This bending part of the wrist carries the tool's drive. Origin at the wrist centre, x forward, y left along the bending axis.

It swings between fork cheeks at y ±41, and slides in from the front. Left: the J5 output, 54 across, ends at y 36, with six M5 threads on a 32 circle and a hole for a 4 × 12 dowel at z 19. Right: a trunnion with a 44 spigot and a flange at y −39, four M4 on a 54 circle. Front: the J6 reducer seats at x 52 on a 60 spigot, eight M4 on a 71 circle; behind it a 40 mm bearing sleeve runs from x 30.5 to 45, its 59 mm flange to 48. A greased mitre pair, 32 across, turns at the centre.

At 118° either way the nose must meet a 22 mm stop at x −59. Peak torque 73 Nm. Coolant mist. 400 a year.

Two crossing bores in a short, light body suit A356, sand-cast over an angled core and bored from three sides.

The barrel is 88 mm across and 78 wide, 2 mm clear of each cheek. The stop sets the nose: at 118° its axis passes 59 × sin 62° = 52 mm from the stop's centre, and less 11 that leaves a radius of 41. An 82 mm nose also keeps 3.5 mm of metal on both sides of the M4 threads.

The 44 mm bore from the right makes the gear room, and ends at an 8 mm floor. Six M5 screws go through this floor into J5's output. At 6 kN each they hold 6 × 6 × 0.15 × 16 = 86 Nm by friction, so the dowel only clocks. It is pressed in flush with the gear room, and its tip then stands at y 40 and passes the cheek at 41. An O-ring groove seals that face, and M6 ports above and below take the grease.

The model, in FreeCAD:

```python
"""Tilting housing."""

import math
import FreeCAD as App
import Part
from FreeCAD import Vector

PITCH = {3: 0.5, 4: 0.7, 5: 0.8, 6: 1, 8: 1.25, 10: 1.5, 12: 1.75, 25: 1.5, 32: 1.5}
TAP_DRILL = {3: 2.5, 4: 3.3, 5: 4.2, 6: 5, 8: 6.8, 10: 8.5, 12: 10.2, 25: 23.5, 32: 30.5}
CLEARANCE = {3: 3.4, 4: 4.5, 5: 5.5, 6: 6.6, 8: 9, 10: 11, 12: 13.5}
LEAD_IN = 0.5
DRAFT, DRILL_POINT = 1.2, 140
CORD, GROOVE_WIDTH, GROOVE_DEPTH = 2, 2.7, 1.55  # O-rings


def polar(radius, angle):
    return radius * math.cos(math.radians(angle)), radius * math.sin(math.radians(angle))


def circle(pcd, count, first=0):
    return [polar(pcd / 2, first + 360 * k / count) for k in range(count)]


def corners(x, y, centre=(0, 0)):
    return [(centre[0] + i * x, centre[1] + j * y) for i, j in ((1, 1), (-1, 1), (-1, -1), (1, -1))]


UP = App.Placement(Vector(), App.Rotation(Vector(0, 0, 1), 45))
DOWN = App.Placement(Vector(), App.Rotation(Vector(1, 0, 0), 180)) * UP
NEAR = App.Placement(Vector(), App.Rotation(Vector(1, 0, 0), 90))  # z toward -y
AHEAD = App.Placement(Vector(), App.Rotation(Vector(1, 1, 1), 120))  # z toward +x
FAR = App.Placement(Vector(), App.Rotation(Vector(0, 1, 1), 180))  # z toward +y
SEAT = 55
TILT_D, TILT_HALF, TILT_NOSE, TILT_FRONT, TILT_BORE = 88, 39, 82, 52, 44
J5_OUTPUT = (54, TILT_HALF - 3)
TILT_FLOOR, DOWEL_PRESS = 8, 0.02  # the gear room's floor, which J5's output is screwed to; the interference of the dowel in it (P7)
J5_OUTPUT_SCREWS = circle(32, 6)
J5_DOWEL_D = 4
J5_DOWEL = polar(19, 90)  # pressed into the bare housing until it is flush inside, so that its tip passes the fork's cheek
TILT_RING = 45
TRUNNION_TOP = SEAT + 6
TRUNNION_SCREWS = circle(54, 4, 45)
J6_SPIGOT = (60, 48)
SLEEVE_BORE = 40
SLEEVE_FLANGE = 3
NOSE_SCREWS = circle(71, 8, 22.5)


def turn(points, plane):
    """Revolves a (radius, z) outline about the plane's normal."""
    outline = [Vector(r, 0, z) for r, z in points]
    face = Part.Face(Part.makePolygon(outline + outline[:1]))
    body = Part.makeSolid(face.revolve(Vector(0, 0, 0), Vector(0, 0, 1), 360))
    body.Placement = plane
    return body


def disc(d, start, end):
    return [(0, start), (d / 2, start), (d / 2, end), (0, end)]


def tapped(m, length, head, face):
    """The outline of a tapped hole down from face, for a screw whose head bears at head."""
    depth = math.ceil(length - (head - face) + 1.6 * PITCH[m])
    core, floor = TAP_DRILL[m], depth + 2.5 * PITCH[m]
    tip = floor + core / 2 / math.tan(math.radians(DRILL_POINT / 2))
    return [(0, face), (m / 2, face), (m / 2, face - depth), (core / 2, face - depth), (core / 2, face - floor), (0, face - tip)]


def drill(outline, spots, plane):
    return [turn(outline, plane * App.Placement(Vector(u, v, 0), App.Rotation())) for u, v in spots]


def bore(plane, mouth, steps):
    """A stepped, machined bore along a plane's normal: its mouth, then (diameter, to z) inward. Each step has a lead-in."""
    way, z, points = math.copysign(1, steps[0][1] - mouth), mouth, [(0, mouth)]
    for d, to in steps:
        points += [(d / 2 + LEAD_IN, z), (d / 2, z + way * LEAD_IN), (d / 2, to)]
        z = to
    return turn(points + [(0, z)], plane)


def ring_groove(bore_d, face, way, plane):
    """The groove for an O-ring of that bore, in a face at z = face; way points into the metal."""
    middle = (bore_d + CORD) / 2
    return turn(corners(GROOVE_WIDTH / 2, GROOVE_DEPTH / 2, (middle, face + way * GROOVE_DEPTH / 2)), plane)


def tilt_skin():
    """A drum drafted both ways from its middle, with a round nose, trimmed to the width of the housing."""
    r = TILT_D / 2
    end = r - r * math.tan(math.radians(DRAFT))
    drum = turn([(0, -r), (end, -r), (r, 0), (end, r), (0, r)], NEAR)
    nose = turn(disc(TILT_NOSE, 0, TILT_FRONT), AHEAD)
    width = Part.makeBox(200, 2 * TILT_HALF, 2 * TILT_D, Vector(-100, -TILT_HALF, -TILT_D))
    return drum.fuse(nose).common(width).removeSplitter()


floor_top, floor_end = J5_OUTPUT[1] - TILT_FLOOR, J5_OUTPUT[1]
plug = disc(6, TILT_BORE / 2 - 1, TILT_D / 2 + 1)

tools = [
    bore(FAR, TILT_HALF, (J5_OUTPUT,)),
    bore(NEAR, TILT_HALF, ((TILT_BORE, -floor_top),)),
    bore(AHEAD, TILT_FRONT, ((J6_SPIGOT[0], J6_SPIGOT[1] - SLEEVE_FLANGE), (SLEEVE_BORE, 8))),
    ring_groove(TILT_RING, J5_OUTPUT[1], -1, FAR),
]
tools += drill(disc(CLEARANCE[5], floor_top, floor_end), J5_OUTPUT_SCREWS, FAR)
tools += drill(disc(J5_DOWEL_D - DOWEL_PRESS, floor_top, floor_end), [J5_DOWEL], FAR)
tools += drill(tapped(4, 30, TRUNNION_TOP, TILT_HALF), TRUNNION_SCREWS, NEAR)
tools += drill(tapped(4, 30, 73, TILT_FRONT), NOSE_SCREWS, AHEAD)
tools += [turn(plug, UP), turn(plug, DOWN)]  # grease inlet on top, outlet below

housing = tilt_skin()
for tool in tools:
    housing = housing.cut(tool)

result = housing.removeSplitter()
Part.show(result)
```
